On the wand socket of a vacuum nozzle, a polypropylene tube 37.2 mm across, a catch rocks on a loose 2 mm pin, 16 mm long, that nothing else keeps in. This cover closes the catch's rear half, stops the pin from sliding out and shows the user where to push the wand. From the middle of the socket's mouth, the pin lies crosswise 34.5 mm in and 21.7 mm off the tube's axis; the catch's button begins 30 mm in and must stay free, and the catch's far tip, 52 mm in, swings out to 24 mm off the axis. It gets knocks but no steady load, it need never come off again, and 300,000 are fitted by hand each year.

Since the cover stays on for good, it can be welded to the tube, which saves screws and clips. That asks for the tube's own plastic, so it is injection moulded in polypropylene.

It is a small hood with flanks of 1.9 mm and a top and far end of 2 to 2.3 mm, whose lower edge follows the tube's curve for the weld. The weld is ultrasonic, and a plain edge would have nothing to start the melt, so the weld couldn't be relied on. A pointed ridge 0.5 mm high and 0.6 mm wide at its base therefore runs along the middle of the edge, for 30 mm on each flank and 14 mm across the far end; the rounded corners between them stay plain. The ridge melts first, and the cover sinks about 0.6 mm to its place. Outside it is 21 mm wide at its foot, and the flanks lean in by 2° for draft. At the pin's height that leaves about 0.25 mm beyond each end of the pin, so the flanks trap it without pinching.

The top rises from 26 mm off the axis at the far end to about 30 mm at the button, which leaves the catch's tip room to swing. The open front edge follows a slanting seam that clears the button. An arrow, sunk 0.2 mm into each flank, points the way for the wand; each needs only a small slide in the mould.

The part in CadQuery (millimetres):

```python
"""Latch cover."""

import cadquery as cq

ELBOW_D = 37.2
ELBOW_L = 99
POD_W, POD_WALL, POD_TOP, SEAM = 21, 1.9, [(26, -60), (30.3, -32), (30, -14)], [(14, -26.5), (28, -31), (32, -31)]
ARROW, ARROW_DEPTH = [(18.6, -38), (23, -41.5), (18.6, -49.5)], 0.2  # sunk in the cover's flanks
RIDGE_H, RIDGE_W = 0.5, 0.6  # of the pointed ridges that start the weld's melt


def prism(plane, points, width):
    """An outline on the plane, drawn out to both sides."""
    return cq.Workplane(plane).polyline(points).close().extrude(width / 2, both=True)


def flanks(width):
    """A block between the pod's drafted flanks, with its full width at the foot."""
    return cq.Workplane("YZ").workplane(offset=12).rect(width, 200).extrude(25, taper=2)


def pod(inset):
    """The shape that the latch's cover and its button share, inset from their outside."""
    start, middle, end = [(r - inset, z + inset) for r, z in POD_TOP]
    return (
        cq.Workplane("XZ")
        .moveTo(*start)
        .threePointArc(middle, end)
        .lineTo(12, POD_TOP[-1][1] + 1 + inset)
        .lineTo(12, POD_TOP[0][1] - 3 + inset)
        .close()
        .revolve(360, (0, 0, 0), (0, 1, 0))
        .intersect(flanks(POD_W - 2 * inset))
        .edges()
        .filter(lambda edge: edge.BoundingBox().xmax > 20)
        .fillet(2 - inset / 2)
    )


def tube():
    """The tube of the wand socket, run on past both ends."""
    return cq.Workplane("XY").circle(ELBOW_D / 2).extrude(ELBOW_L, both=True)


def behind_seam():
    return prism("XZ", [*SEAM, (60, SEAM[-1][1]), (60, 80), (0, 80), (0, SEAM[0][1])], 30)


def arrows():
    return prism("XZ", ARROW, 100).cut(flanks(POD_W - 2 * ARROW_DEPTH))


def weld_ridges():
    """Ridges along the middle of the lower edge, on the far end and both flanks; the corners stay plain."""
    r = ELBOW_D / 2
    points = [(r + RIDGE_H, -RIDGE_W), (r - RIDGE_H, 0), (r + RIDGE_H, RIDGE_W)]  # the wider half is sunk in the wall
    ring = cq.Workplane("XZ").polyline(points).close().revolve(360, (0, 0, 0), (0, 1, 0)).translate((0, 0, -60.5))
    far_end = ring.intersect(cq.Workplane("YZ").rect(14, 200).extrude(25))
    flank = prism("XY", points, 30).translate((0, 0, -43))
    return [far_end, *(flank.rotate((0, 0, 0), (0, 0, 1), angle) for angle in (-30, 30))]


cover = pod(0)
for room in (behind_seam(), pod(POD_WALL), tube(), arrows()):
    cover = cover.cut(room)
for ridge in weld_ridges():
    cover = cover.union(ridge)

result = cover
```
